Design the sliding lower jaw of an eyelash curler: it carries a soft pad up against a fixed plate.

Origin midway between two 2.3 mm posts, under the jaw's floor. The posts pass through at y = ±16 mm and lean forward 13° to 17° from square as the jaw travels; they are welded, so expect scatter. The pad is a strip 3.1 mm wide and 2.9 mm high, curved to a 20 mm radius about x = -10.8 mm and reaching 49° each side. It must be gripped with about 0.4 mm of squeeze, pull out by hand, and stand 1 mm proud.

The plate's 0.8 mm edge sinks up to 1 mm into the pad. Its tabs round the posts come down to about 2.3 mm above the origin.

Two wire feet, 2.4 mm across, are joined underneath for good at x = 7.5, y = ±8 mm and push with 42 N together. The head may be 42 mm wide. 500,000 a year, damp use.

A curved channel drawn from 0.6 mm strip holds the pad and gets its stiffness from its own walls. DC01 is soft enough for the draw, and the floor edges have a 0.5 mm inside radius to help it.

The channel is 2.7 mm wide inside, which squeezes the 3.1 mm pad by 0.4 mm. The walls stand 2.5 mm over the underside, so the pad is 1 mm proud and the plate's edge stays above metal.

At each end the floor widens into an eye. A post leaning 17° takes 2.3/cos 17° + 0.6·tan 17° = 2.6 mm there; a 3 mm hole leaves 0.4 mm for scatter. The eyes are pierced after drawing, so that forming can't pull them out of place.

Round the eyes the wall slopes down to a 1.3 mm rim, because the plate's tabs come lower than the full wall. Overall width is 37.7 mm. The part is tumbled, and plated after the wire feet are welded on.

CAD program (FreeCAD, mm):

```python
"""Carrier."""

from math import acos, atan2, cos, hypot, radians, sin

import FreeCAD as App
import Part
from FreeCAD import Vector

POST_Y = 16
JAW_R = 20
JAW_APEX = 9.2
JAW_CENTRE = JAW_APEX - JAW_R
CARRIER_T, CHANNEL_W, WALL_H, RIM_H, FLOOR_R = 0.6, 2.7, 2.5, 1.3, 0.5
WALL_END, WALL_RAMP = 3.9, 1.2  # x at which the wall starts to fall to the rim, and the length of that slope
EYE_BACK, EYE_BLEND = 1, 2  # the rim's middle lies so many degrees past the post
EYE_HOLE = 3  # room for the carrier to rock on the posts, and for the scatter of the welded posts


def tray(wall, height):
    """The carrier as drawn, to its outside (wall 0) or to its inside: a curved channel that widens round each post."""
    outer, eye_r = JAW_R + CHANNEL_W / 2 + CARRIER_T - wall, hypot(JAW_CENTRE, POST_Y)
    inner, end = 2 * JAW_R - outer, atan2(POST_Y, -JAW_CENTRE) + radians(EYE_BACK)
    rim, blend = outer - eye_r, EYE_BLEND + wall

    def polar(r, angle):
        """The point at this radius and angle about the jaw's centre."""
        return Vector(JAW_CENTRE + r * cos(angle), r * sin(angle), wall)

    # the blend's centre, and the points where it meets the eye and the inner arc
    blend_r, reach = inner - blend, rim + blend
    turn = end - acos((eye_r**2 + blend_r**2 - reach**2) / (2 * eye_r * blend_r))
    centre = polar(blend_r, turn)
    eye = (polar(eye_r, end) * blend + centre * rim) * (1 / reach)
    tip, arc = polar(outer, end), polar(inner, turn)
    blend_mid = centre + (eye + arc - centre * 2).normalize() * blend

    outer_arc = Part.Arc(polar(outer, -end), polar(outer, 0), tip).toShape()
    eye_arc = Part.Arc(tip, polar(eye_r - rim, end), eye).toShape()
    blend_arc = Part.Arc(eye, blend_mid, arc).toShape()
    inner_arc = Part.Arc(arc, polar(inner, 0), polar(inner, -turn)).toShape()
    outline = Part.Wire([
        outer_arc,
        eye_arc,
        blend_arc,
        inner_arc,
        blend_arc.mirror(Vector(0, 0, 0), Vector(0, 1, 0)),
        eye_arc.mirror(Vector(0, 0, 0), Vector(0, 1, 0)),
    ])

    body = Part.Face(outline).extrude(Vector(0, 0, height - wall))
    floor_edges = [e for e in body.Edges if all(abs(v.Z - wall) < 1e-5 for v in e.Vertexes)]
    return body.makeFillet(FLOOR_R + CARRIER_T - wall, floor_edges)


carrier = tray(0, WALL_H).cut(tray(CARRIER_T, WALL_H))

profile = [(WALL_END, WALL_H), (JAW_CENTRE, WALL_H), (JAW_CENTRE, RIM_H), (WALL_END - WALL_RAMP, RIM_H)]
points = [Vector(x, -2 * POST_Y, z) for x, z in profile]
carrier = carrier.cut(Part.Face(Part.makePolygon(points + points[:1])).extrude(Vector(0, 4 * POST_Y, 0)))

for y in (-POST_Y, POST_Y):
    carrier = carrier.cut(Part.makeCylinder(EYE_HOLE / 2, WALL_H, Vector(0, y, 0)))

result = carrier
Part.show(result)
```
